This plate joins the end of a steel cross-bar under a hand plate to a 68 mm pivot disc, and carries up to 15 N m between them, when a strong wrist pushes against the locked drive; the drive itself gives 6.8 N m at most. Seen from the pivot axis, with x towards the fingers, the bar's end covers x = 34 to 54 mm and 14.2 to 19 mm up, and butts against the inner face; the disc lies against the same face and has a 42 x 13 mm opening, centred 15 mm above the axis, that should be hidden. An M5 countersunk screw with an 11.2 mm head goes in on the axis from outside, after an 8 mm reamer has passed through to the disc. A 16 mm hexagon nut sits on the disc 25 mm from the axis, 45 degrees below x. We make 600 a year.

A round-ended bar shape, 84 x 24 mm and centred 15 mm above the axis, does both jobs. Its front end reaches x = 55 mm and just covers the corners of the cross-bar, which is welded to it. Its rear end runs to x = -29 mm and hides the disc's opening.

The axis lies below this bar's middle, so a 24 mm round boss is added there for the screw. The boss stays more than 3 mm from the nut's corners. The hole is 8.5 mm, which lets the reamer through to the disc without touching, and is countersunk to 11.3 mm for the screw's head.

It is laser-cut from 3.04 mm S355 steel, then drilled and countersunk. Bending between disc and cross-bar is slight: 15,000 N mm / 292 mm3 = 51 N/mm2, against a yield strength of 355. Steel is needed so that it welds to its neighbours.

CAD program (build123d, mm):

```python
"""Far lever. The origin lies on the pivot axis, in the inner face; x points to the fingers, y down and z outward."""

from build123d import *

LEVER_T = 3.04
M5_HEAD = 11.2
SINK_OVER = 0.1
LEVER_W, LEVER_Z, LEVER_BACK, LEVER_FRONT, LEVER_BOSS = 24, 15, 29, 55, 24
LEVER_HOLE = 8.5  # lets the reamer through to the disc


def make_near_lever():
    with BuildPart() as lever:
        with BuildSketch():
            with Locations(((LEVER_FRONT - LEVER_BACK) / 2, LEVER_Z)):
                SlotOverall(LEVER_FRONT + LEVER_BACK, LEVER_W)
            Circle(LEVER_BOSS / 2)
        extrude(amount=LEVER_T)
        with Locations((0, 0, LEVER_T)):
            CounterSinkHole(LEVER_HOLE / 2, (M5_HEAD + SINK_OVER) / 2, LEVER_T, 90)
    return lever.part


near = make_near_lever()
with BuildPart() as lever:
    add(mirror(near, Plane.XZ, mode=Mode.PRIVATE))

result = lever.part
```
